- Takes the motor's drive from a steel worm in a car window lifter and passes it on through rubber blocks.
- Datum: wheel axis, z = 0 on the wheel's lower face.
- Worm: single start, right-hand, normal module 0.8, 9.2 mm pitch diameter, 5° lead; axis 30.3 mm away at z = 5.5. Its thread is 0.25 mm thinner than standard, plus 0.15 mm of backlash.
- Post that the wheel turns on: 19.0 mm at the foot, 18.8 mm at the top.
- Case round it: 56 mm inside.
- Drive plate above: underside at z = 11.3, with three lugs 2 mm thick and 7.5 mm wide at 17 mm radius, reaching down to z = 4.8. Rubber lies on both sides of each lug.
- 9 N m at stall, either way; up to 80 °C, greased, quiet.
- 50,000 a year.

The centre distance leaves a pitch radius of 25.7 mm, which is 64 teeth. At stall they carry 9 / 0.0257 = 350 N.

Acetal runs quietly on steel and needs no bush on the post, where it has 0.12 mm of play all round. It is weaker than the worm, so its teeth use the room that the thin thread leaves: about 1.51 mm thick instead of 1.26. At the root, where they would break, they are about 1.94 mm thick instead of 1.70, which makes them some 30% stronger in bending. Hot stalls remain the risk and need a test.

The blank is moulded and the helical teeth are hobbed, since a mould can't pull them straight and shrinkage would spoil their pitch.

Inside, a room from 24 to 45 mm diameter holds the rubber on a 2.2 mm web. Three ribs, 2 mm thick and 6.5 mm high, stand midway between the lugs and push the blocks. Each takes about 176 N at 17 mm radius. Web, ribs and hub are of similar thickness and cool evenly. The rim is 4 mm thick until it is hobbed and cools last, when the web has long set and passes no more pressure. So the mould must feed the rim directly, through three gates on its lower face, and hold its pressure long enough to keep voids out of it. The hob then cuts the teeth true to the bore.

The model, in CadQuery:

```python
"""Worm wheel."""

import math
import cadquery as cq

WORM_MODULE = 0.8
WHEEL_TEETH = 64
WORM_D = 9.2
WHEEL_EXTRA = 0.25  # the acetal teeth are so much thicker than standard, and the steel thread thinner
LEAD_ANGLE = math.degrees(math.asin(WORM_MODULE / WORM_D))
WHEEL_MODULE = WORM_MODULE / math.cos(math.radians(LEAD_ANGLE))
WHEEL_R = WHEEL_MODULE * WHEEL_TEETH / 2
POST_D = 19
WHEEL_W = 11
WEB = 2.2
WHEEL_HUB = 24
WHEEL_ROOM = 45
WHEEL_RIB = 2
DOGS = 3
DOG_H = 6.5


def polar(radius, angle):
    return radius * math.cos(math.radians(angle)), radius * math.sin(math.radians(angle))


def tooth_gap(module, teeth, shift, backlash):
    """One gap of a 20 degree involute gear, on +x, with a round root."""
    pressure, pitch = math.radians(20), module * teeth / 2
    base = pitch * math.cos(pressure)
    start, end = max(base, pitch - (0.95 - shift) * module), pitch + (1.1 + shift) * module
    half = (math.pi / 2 - 2 * shift * math.tan(pressure) + backlash / module) / teeth - math.tan(pressure) + pressure
    rolls = [(r, math.acos(base / r)) for r in (start + (end - start) * (k / 4) ** 1.5 for k in range(5))]
    flank = [polar(r, math.degrees(half + math.tan(roll) - roll)) for r, roll in rolls]
    other = [(x, -y) for x, y in flank]
    outline = (
        cq.Workplane("XY")
        .moveTo(*flank[0])
        .threePointArc(flank[1], flank[2])
        .threePointArc(flank[3], flank[4])
        .lineTo(end + module, 0)
        .lineTo(*other[4])
        .threePointArc(other[3], other[2])
        .threePointArc(other[1], other[0])
        .threePointArc((pitch - (1.25 - shift) * module, 0), flank[0])
        .close()
    )
    return cq.Face.makeFromWires(outline.val())


def wheel_blank():
    """The wheel inside its toothed ring, without the ribs."""
    bore, hub, room, rim = POST_D / 2 + 0.12, WHEEL_HUB / 2, WHEEL_ROOM / 2, WHEEL_ROOM / 2 + 1
    return (
        cq.Workplane("XZ")
        .polyline([
            (bore, 0), (rim, 0), (rim, WHEEL_W), (room + 0.1, WHEEL_W),
            (room, WEB), (hub, WEB), (hub - 0.1, WHEEL_W), (bore - 0.1, WHEEL_W),
        ])
        .close()
        .revolve(360, (0, 0, 0), (0, 1, 0))
        .faces("|Z").faces("<Z[1]").edges().fillet(0.5)
    )


def wheel_ribs():
    hub, room = WHEEL_HUB / 2, WHEEL_ROOM / 2
    return (
        cq.Workplane("XY", origin=(0, 0, WEB))
        .polarArray((hub + room) / 2, 180 / DOGS, 360, DOGS)
        .rect(room - hub + 2, WHEEL_RIB)
        .extrude(DOG_H, taper=0.5)
    )


twist = math.degrees(WHEEL_W * math.tan(math.radians(LEAD_ANGLE)) / WHEEL_R)
gap = tooth_gap(WHEEL_MODULE, WHEEL_TEETH, 0, -WHEEL_EXTRA)
gaps = [
    gap.rotate(cq.Vector(0, 0, 0), cq.Vector(0, 0, 1), -twist / 2 + 360 / WHEEL_TEETH * k)
    for k in range(WHEEL_TEETH)
]
disc = cq.Face.makeFromWires(cq.Wire.makeCircle(WHEEL_R + WORM_MODULE, cq.Vector(0, 0, 0), cq.Vector(0, 0, 1)))
teeth = disc.cut(*gaps).Faces()[0]

wheel = (
    cq.Workplane(obj=cq.Solid.extrudeLinearWithRotation(teeth, cq.Vector(0, 0, 0), cq.Vector(0, 0, WHEEL_W), twist))
    .cut(cq.Workplane("XY").circle(WHEEL_ROOM / 2 + 1).extrude(WHEEL_W))
    .union(wheel_blank())
    .union(wheel_ribs())
)

result = wheel
```
